A robot's upper arm turns on its shoulder and needs a buffer at each end of its travel. A lug on the shoulder runs in an arc groove in the arm's flat drum face, and the buffer fills the groove's end.

Radii count from the joint's axis, depths from the drum face.
- Groove: mean radius 69.5 mm, 16 mm wide, 13 mm deep. It ends in a round seat, 16.5 mm across and equally deep, centred on the mean radius.
- Lug, as cast: 12 mm wide at the drum face, reaching 10 mm deep, with flat radial ends and corners rounded at 3 mm. Its sides and ends taper toward the tip with 2° of draft.
- First touch: 24.7° from the seat's centre.
- Load: 459 N m from the drive. The joint may then go 1.2° past first touch; the castings meet less than 2° past it.
- A crash at 252°/s may spend the buffer, which must be replaceable.
- Nothing may stand above the drum face.
- Indoors, dry. 1,600 a year, two per robot.

The drive pushes with 459 / 0.0695 = 6.6 kN. Over the lug's 12 x 9 mm of contact that is 61 MPa, and more at first beside its rounded corners. Urethane would squash until the castings met. Cast nylon, at about 1,500 MPa stiffness, gives 61 / 1,500 x 30 mm = 1.2 mm. The lug's draft leaves a gap that grows to 0.3 mm over the contact's 9 mm, and adds half of that. This makes 1.4 mm, or 1.1° of the 1.2° allowed, to be tested because of those corners. In a crash it crushes and is replaced.

The pad fills the groove, so its walls support it: 15.9 mm wide and curved about the joint's axis. It runs 30 mm along the mean radius to a flat radial nose, which meets the lug's end squarely but for the 2° of draft. Its round head, 16.4 mm across, is wider than the groove and keys it in the seat; adhesive holds it there.

At 12.5 mm high it stays 0.5 mm below the drum face. Both faces have the same 0.5 mm chamfers, so one shape, turned over, serves both ends. A section this thick would sink if moulded, so it is milled from a cast block.

CAD program (FreeCAD, mm):

```python
"""J2 stop pad. Round at the origin, and curved with its groove about the joint's axis up to its flat nose.

The origin is the seat's centre at half the pad's height, 6.75 mm below the drum face; the joint's axis is parallel to z, at x = -69.5.
"""

import math
import FreeCAD as App
import Part
from FreeCAD import Vector

LEAD_IN = 0.5  # chamfer round both faces of the pad


class Stop:
    # the lug's length lies along the groove; play: the groove's width less the lug's
    def __init__(self, d, length, radius, turn, depth, pad, play):
        self.d, self.length, self.radius, self.turn = d, length, radius, turn
        self.depth, self.pad, self.play = depth, pad, play


J2_STOP = Stop(12, 36, 69.5, 270, 13, 30, 4)
J5_STOP = Stop(8, 20, 31, 90, 9, 8, 1)
stop = J2_STOP

half, height, axis = (stop.d + stop.play) / 2 - 0.05, stop.depth - 0.5, Vector(-stop.radius, 0, 0)
pad = Part.makeCylinder(half + 0.25, height, Vector(0, 0, -height / 2))
pad.rotate(Vector(0, 0, 0), Vector(0, 0, 1), 90)  # seam inside the curved part
section = Part.Face(Part.makePolygon([
    Vector(-half, 0, -height / 2),
    Vector(half, 0, -height / 2),
    Vector(half, 0, height / 2),
    Vector(-half, 0, height / 2),
    Vector(-half, 0, -height / 2),
]))
curved = section.revolve(axis, Vector(0, 0, 1), math.degrees(stop.pad / stop.radius))
pad = pad.fuse(curved).removeSplitter()
if stop != J5_STOP:
    pad = pad.makeChamfer(LEAD_IN, [e for e in pad.Edges if abs(e.CenterOfMass.z) > height / 4])

result = pad
Part.show(result)
```
